- End cap for the wheels and sprockets of a small tracked robot, in plain view. One design serves both.
- Datum: the cap's seat, outward in mm.
- On a road wheel it seats on an axle end of 5.98 with an M3 thread. It must keep a ball bearing on the axle: inner ring 7.6 across, 0.3 below the seat. It must never touch the shield or outer ring, which start at 7.8.
- On a sprocket it clamps a disc whose centre hole is 6.7 across, with flats 5.2 apart. The hub in that hole has the M3 thread, countersunk 0.3 deep, and ends 0.5 below the seat.
- Fixed by an M3 × 8 socket screw, head 5.5 across and 3 high, which needs at least 5 of thread.
- Neighbouring screw heads leave a circle of 12.5 free.
- Dry rooms, frequent handling.
- Yearly need: 2,400.

One seat has to suit two neighbours. A land of 7.5 mm diameter does: it overlaps the bearing's inner ring but stays inside the shield, and it covers the edge of the sprocket disc's 6.7 mm hole. The land is 0.5 mm high, which holds the wider body clear of the bearing's outer ring.

The body is 11 mm across, inside the free 12.5 mm circle, and tapers to 7 mm at a height of 5 mm so that it doesn't catch on things. A 5.8 mm counterbore takes the screw head. Its floor is 2.3 mm thick and leaves 5.7 mm of screw below the seat. All of that enters an axle; 5.2 mm enters a sprocket's hub, where the countersink leaves 4.9 mm in the thread, 0.1 mm short of the 5 mm needed. The head stands 0.3 mm proud, which keeps the cap short. The floor must be thinned to 1.8 mm: that puts 5.4 mm in the hub's thread, still 5.1 mm without the screw's 0.3 mm chamfered tip, and sinks the head 0.2 mm below the top.

Every surface is round about one axis and reachable from the front or the side, so the cap is turned from aluminium 6061-T6 bar in one set-up and cut off at the seat. It is tumbled and anodised blue, a colour that wears well under handling.

CAD program (CadQuery, mm):

```python
"""Cone cap."""

import cadquery as cq

M3_CLEAR = 3.4
LAND_D, LAND_L = 7.5, 0.5  # seats on the axle end or the sprocket disc; of the bearing it may touch only the inner ring
CAP_D, CAP_TOP_D, CAP_H, CAP_RIM, CAP_FLOOR, CAP_BORE = 11, 7, 5, 0.8, 2.3, 5.8

cap = (
    cq.Workplane("XZ")
    .polyline([
        (M3_CLEAR / 2, 0), (LAND_D / 2, 0), (LAND_D / 2, LAND_L), (CAP_D / 2, LAND_L), (CAP_D / 2, LAND_L + CAP_RIM), (CAP_TOP_D / 2, CAP_H),
        (CAP_BORE / 2, CAP_H), (CAP_BORE / 2, CAP_FLOOR), (M3_CLEAR / 2, CAP_FLOOR),
    ])
    .close()
    .revolve(360, (0, 0, 0), (0, 1, 0))
)

result = cap
```
